The base closes a 25 mm mixer cartridge, carries a rubber seal on each face and stops the cartridge from turning in the tap. Z runs from the tap's seat along the axis.

Requirements:
- Pass water through two 4.5 mm ports (radius 6.2, ±45°) and one of 10.6 x 5.4 mm (4.8 out at 180°, length square to the radius).
- Hold two three-ring seals, 3 mm high, 1.7 mm wider than the ports all round, joined by 1.5 x 1 mm webs; squeeze each by 20%.
- Locate in 3.2 mm holes, 2.2 deep, at radius 8.8, 95° and 265°. Bore round it: 25.2 mm.
- Key a ceramic disc, underside Z 5.8, with 1.6 x 3.2 mm notches at radius 10, at 0° and ±105°.
- Snap into a shell of 22 mm bore from Z 1.5, with 3.2 x 2.6 mm windows from Z 3.1 at ±90°, each between two 2 mm slits, 8.2 apart.
- Carry 3 N·m; 70 °C water.
- 40,000 a year.

Hot water, close fits and 3 N·m of torque point to PPS-GF40, injection moulded.

A 25 mm flange, 1.5 mm thick, lies on the seat under the shell's rim. Pockets in both faces leave the 3 mm seals 2.4 mm of height, which gives the 20%. A rib surrounds every ring, so pressure can't push it sideways. The two sets of pockets leave a 1 mm floor between them.

Two 3 mm pegs, 170° apart, fit one way only. At 3 N·m each carries 3,000 / (2 × 8.8) = 170 N, or 24 MPa in shear. Four ribs, 1.8 mm wide, sit in the shell's slits and take the torque from it, so the snaps don't have to.

The barbs stand 0.5 mm proud and slope toward the shell for an easy push. Openings beneath them let the mould form them without slides. Three keys rise to Z 7.4 and hold the disc. A flat on the flange leaves 0.7 mm to the tap's bore for the gate's stub.

CAD program (FreeCAD, mm):

```python
"""Cartridge base."""

import math

import FreeCAD as App
import Part
from FreeCAD import Vector

PLAY, DRAFT = 0.2, 0.6  # of moulded pieces
GATE_ROOM = 0.7  # left free over the vestige of a gate
SEAT = 10
NUT_THREAD = 30
FINE_PITCH = 1
SLEEVE_BORE = 34
GLAND_D = 32
LEAD_IN = 0.5
BORES = [(SLEEVE_BORE, 33), (GLAND_D, 27), (NUT_THREAD - FINE_PITCH, 15.5), (25.2, SEAT)]  # diameter and floor
FLANGE = 1.5
BASE_TOP = 5.4
FIXED_UNDER = 5.8
SHELL_D = 25
SHELL_BORE = 22
PORT_D, MIXED_X, MIXED_W, MIXED_RUN = 4.5, -4.8, 5.4, 5.2  # two round inlets and an oblong port for the mixed water
INLETS = [(6.2 * math.cos(math.radians(a)), 6.2 * math.sin(math.radians(a))) for a in (-45, 45)]  # cold and hot
SEAL_OUT = 1.7
SEAL_PINCH = 0.1
SEAL_ROOM = 2.4
WEB = (1.5, 1)
PEGS = (8.8, 95, 170, 2)  # radius, start, angle and count
PEG_D = 3
PEG_H = 1.8
KEYS, KEY = (10, -105, 210, 3), (1.4, 3)  # hold the fixed disc
GATE_FLAT = BORES[-1][0] / 2 - GATE_ROOM  # on the base's flange
BARB_W = 3
BARB_Z = 3.4
SLITS = (8.2, 1, 2, 1)  # spacings and counts
SLIT_W = 2


def slot(centre, run, width, angle, height):
    """An upright solid with round ends, whose centres lie a run apart."""
    x, y = run / 2, width / 2
    outline = Part.Wire([
        Part.LineSegment(Vector(-x, -y, 0), Vector(x, -y, 0)).toShape(),
        Part.Arc(Vector(x, -y, 0), Vector(x + y, 0, 0), Vector(x, y, 0)).toShape(),
        Part.LineSegment(Vector(x, y, 0), Vector(-x, y, 0)).toShape(),
        Part.Arc(Vector(-x, y, 0), Vector(-x - y, 0, 0), Vector(-x, -y, 0)).toShape(),
    ])
    solid = Part.Face(outline).extrude(Vector(0, 0, height))
    return solid.rotated(Vector(0, 0, 0), Vector(0, 0, 1), angle).translated(centre)


def polar(shape, radius, start, angle, count):
    """Copies of a shape, spread over an angle around the axis."""
    moved = shape.translated(Vector(radius, 0, 0))
    return [
        moved.rotated(Vector(0, 0, 0), Vector(0, 0, 1), start + i * angle / (count - 1))
        for i in range(count)
    ]


def ports(z, height, grow=0):
    """The three ports, larger all round, as solids from a height."""
    solids = [Part.makeCylinder(PORT_D / 2 + grow, height, Vector(x, y, z)) for x, y in INLETS]
    solids.append(slot(Vector(MIXED_X, 0, z), MIXED_RUN, MIXED_W + 2 * grow, 90, height))
    return Part.makeCompound(solids)


def web(z, height, width):
    """Three spokes from the axis to the ports, as a solid from a height."""
    spokes = [
        slot(Vector(x / 2, y / 2, z), math.hypot(x, y), width, math.degrees(math.atan2(y, x)), height)
        for x, y in (*INLETS, (MIXED_X, 0))
    ]
    return spokes[0].multiFuse(spokes[1:])


# Carries both ring seals, is pegged to the seat, and is keyed and snapped into the shell
r = (SHELL_BORE - PLAY) / 2
base = Part.makeCylinder(SHELL_D / 2, FLANGE)
base = base.makeChamfer(LEAD_IN, [e for e in base.Edges if e.BoundBox.ZMax < FLANGE / 2])
base = base.cut(
    Part.makeBox(SHELL_D, 2 * SHELL_D, 2 * SHELL_D, Vector(GATE_FLAT, -SHELL_D, -SHELL_D))
)  # flat for the gate
base = base.fuse(Part.makeCone(r, r - BASE_TOP * math.tan(math.radians(DRAFT)), BASE_TOP))

# ribs in the shell's slits, which take the torque on its stops
rib_w = SLIT_W - PLAY
rib_room = Part.makeCylinder(SHELL_D / 2 - PLAY, 2.8, Vector(0, 0, FLANGE))
for x in (-SLITS[0] / 2, SLITS[0] / 2):
    rib = Part.makeBox(rib_w, SHELL_D, 2.8, Vector(x - rib_w / 2, -SHELL_D / 2, FLANGE))
    base = base.fuse(rib.common(rib_room))

# open under the barbs
gap = SHELL_D - 2 * r + 0.6
for y in (-SHELL_D / 2, SHELL_D / 2):
    base = base.cut(Part.makeBox(BARB_W, gap, 2 * BARB_Z, Vector(-BARB_W / 2, y - gap / 2, -BARB_Z)))

# barbs with a lead-in
profile = [(r - 1, BARB_Z), (r + 0.5, BARB_Z), (r + 0.5, BARB_Z + 0.4), (r - 0.3, BASE_TOP), (r - 1, BASE_TOP)]
outline = Part.makePolygon([Vector(-BARB_W / 2, y, z) for y, z in profile + profile[:1]])
barb = Part.Face(outline).extrude(Vector(BARB_W, 0, 0))
base = base.multiFuse([barb, barb.mirror(Vector(0, 0, 0), Vector(0, 1, 0))])

# keys for the fixed disc
key = Part.makeBox(KEY[0], KEY[1], 2, Vector(-KEY[0] / 2, -KEY[1] / 2, BASE_TOP))
base = base.multiFuse(polar(key, *KEYS))
peg = Part.makeCylinder(PEG_D / 2, PEG_H, Vector(0, 0, -PEG_H))
base = base.multiFuse(polar(peg, *PEGS))

web_room = WEB[1] + PLAY
for seal_z, web_z in (
    (0, 0),
    (FIXED_UNDER - SEAL_ROOM, FIXED_UNDER - web_room),
):  # a pocket for each ring, so that a rib backs it all round
    base = base.cut(ports(seal_z, SEAL_ROOM, SEAL_OUT - SEAL_PINCH))
    base = base.cut(web(web_z, web_room, WEB[0] + PLAY))
base = base.cut(ports(0, BASE_TOP))

# cored out between the ports
for y in (-16.4 / 2, 16.4 / 2):
    base = base.cut(Part.makeCylinder(1, 3, Vector(0, y, BASE_TOP - 3)))

result = base.removeSplitter()
Part.show(result)
```
